A lift cradle is guided by track rollers in upright channels. Each of its two sides needs a plate to carry four rollers. Quantity: 20 a year.

Datum is the lift's centre and the floor, with the lift down; it rises 300 mm.
- Channels at x ±140, from z 90 to 685.
- Rollers: 52.5 mm diameter, 20 mm stud, thin M20 nut. Their shoulders seat on the plate's outer face, 130 mm from the centre.
- The plate hangs by a weld from a rod plate 208 mm wide, underside at z 602.
- Two 8 mm ribs at x ±70 brace its outer face, from z 110 up to the cradle at z 617. They deepen evenly from 20 mm at the bottom to 100 mm at the top.
- A cylinder 180 mm square stands between the two plates.
- Fixed ties begin at x ±172.5.

A 500 kg stack may sit 100 mm off centre, in either direction. That is 490 N m for the rollers to hold.

The further apart the rollers are in height, the less each one carries. The channel ends allow roller centres from about z 116 to 359, so I put them at 130 and 350. Over 220 mm, 490 N m becomes 2,230 N at each level.

The plate is 12 mm S235. It is 336 mm wide over the rollers, which leaves 18 mm of steel outside each stud hole and 4.5 mm to the fixed ties. Above z 430 it tapers to 184 mm, 12 mm inside the rod plate's edge on each side, where the weld bead lies.

Sideways, the lower rollers bend the plate by 490 N m at the upper pair's height. With the ribs, the section there sees about 23 MPa.

The outline is laser-cut. The four 20 mm holes are then drilled and reamed, because the studs must sit square and without play for the rollers to share the load.

CAD program (build123d, mm):

```python
"""Carriage plate, drawn flat: x counts from the lift's centre, y is the height above the floor with the lift down, and z is the thickness."""

from build123d import *

BOTH = (-1, 1)
OPENING = 100  # from a pallet's underside up to the boards that the forks lift it by
FORK_TOP = 792
YOKE = 60
YOKE_CLEAR = 15
YOKE_LOW = FORK_TOP - OPENING - YOKE_CLEAR - YOKE
ROD_PLATE_T = 15
ROD_PLATE_L = 208
ROD_PLATE_LOW = YOKE_LOW - ROD_PLATE_T
CARRIAGE_T = 12
CARRIAGE_HALF = 168
CARRIAGE_LOW = 98
CARRIAGE_KNEE = 430
TRACK_X, TRACK_Z = 140, (130, 350)
TRACK_STUD = 20

neck = ROD_PLATE_L / 2 - CARRIAGE_T
with BuildPart() as plate:
    with BuildSketch() as outline:
        Polygon((-CARRIAGE_HALF, CARRIAGE_LOW), (CARRIAGE_HALF, CARRIAGE_LOW), (CARRIAGE_HALF, CARRIAGE_KNEE), (neck, ROD_PLATE_LOW), (-neck, ROD_PLATE_LOW), (-CARRIAGE_HALF, CARRIAGE_KNEE), align=None)
        fillet(outline.vertices().filter_by(lambda v: v.Y < ROD_PLATE_LOW - 1), 20)
    extrude(amount=CARRIAGE_T)
    with Locations(*[(end * TRACK_X, z) for end in BOTH for z in TRACK_Z]):
        Hole(TRACK_STUD / 2)  # reamed for the rollers' studs

result = plate.part
```
